A laser cutting robot weighing 250 kg, with 20 kg of payload, hangs from the middle of this member, which rests on two columns centred 1,600 mm to the left and right of that middle. The stretched arm twists it with 1,040 N·m, or 6.5 kN·m in a crash, and in normal work twist may move the nozzle, 1.9 m below the member's axis, by 0.1 mm at most. Two supply lines come up through the left column, 45 mm in front of and behind its centre, and leave at the rear 50 and 150 mm to the right of the middle, each needing a 64 mm passage; the length is 3,500 mm including a 6 mm cover at each end, 400 mm of height is free, and 60 are needed a year.

Twist decides the section, so it must be closed. A standard square tube in S355, 300 x 300 mm with a 10 mm wall, turns 520,000 × 1,600 / (80,000 × 10 × 290³) = 0.00004 rad between middle and column, which is 0.08 mm at the nozzle. The crash moment adds only about 2 MPa of shear. Under 270 kg the middle sags about 0.05 mm.

The tube also serves as the cable duct. Two 64 mm holes in the underside lie over the left column, and two in the rear wall at half height let the lines out. The rear pair keeps 36 mm of wall between the holes. All four are cut with a core drill.

The tube is sawn to 3,488 mm, which leaves 6 mm for each end cover. The outer edges of both ends are broken 0.5 mm for the hands that fit it.

CAD program (FreeCAD, mm):

```python
"""Beam."""

import FreeCAD as App
import Part
from FreeCAD import Vector

PY = Vector(0, 1, 0)
PZ = Vector(0, 0, 1)
NZ = Vector(0, 0, -1)
EDGE = 0.5

TUBE, TUBE_R = 300, 20
TUBE_WALL = 10
PORTAL_WIDTH = 3500
COLUMN_X = (PORTAL_WIDTH - TUBE) / 2
END_CAP_T = 6
BEAM_LENGTH = PORTAL_WIDTH - 2 * END_CAP_T
CONDUIT_HOLE = 64  # the plug of the fibre passes it
BEAM_ENTRIES = [(-COLUMN_X, -45), (-COLUMN_X, 45)]
HOSE_EXIT, CABLE_EXIT = (150, TUBE / 2), (50, TUBE / 2)


def rounded_bar(length, size, radius):
    """A square bar along X, centred in the tube, with rounded long edges."""
    bar = Part.makeBox(length, size, size, Vector(-length / 2, -size / 2, (TUBE - size) / 2))
    return bar.makeFillet(radius, [e for e in bar.Edges if abs(e.CenterOfMass.x) < 1e-3])


def break_ends(part, edge=EDGE):
    """Chamfers the outline of both end faces."""
    return part.makeChamfer(edge, [e for e in part.Edges if abs(abs(e.CenterOfMass.x) - BEAM_LENGTH / 2) < 1e-3])


def drill(point, out):
    """A conduit drill that enters at a point, against the outward direction, and passes one wall."""
    return Part.makeCylinder(CONDUIT_HOLE / 2, 2 * TUBE_WALL + 1, point + out, out * -1)


beam = break_ends(rounded_bar(BEAM_LENGTH, TUBE, TUBE_R))
beam = beam.cut(rounded_bar(BEAM_LENGTH + 2, TUBE - 2 * TUBE_WALL, TUBE_R - TUBE_WALL))

# conduit holes
for x, y in BEAM_ENTRIES:
    beam = beam.cut(drill(Vector(x, y, 0), NZ))

# cable and hose holes
for x, z in (CABLE_EXIT, HOSE_EXIT):
    beam = beam.cut(drill(Vector(x, TUBE / 2, z), PY))

result = beam
Part.show(result)
```
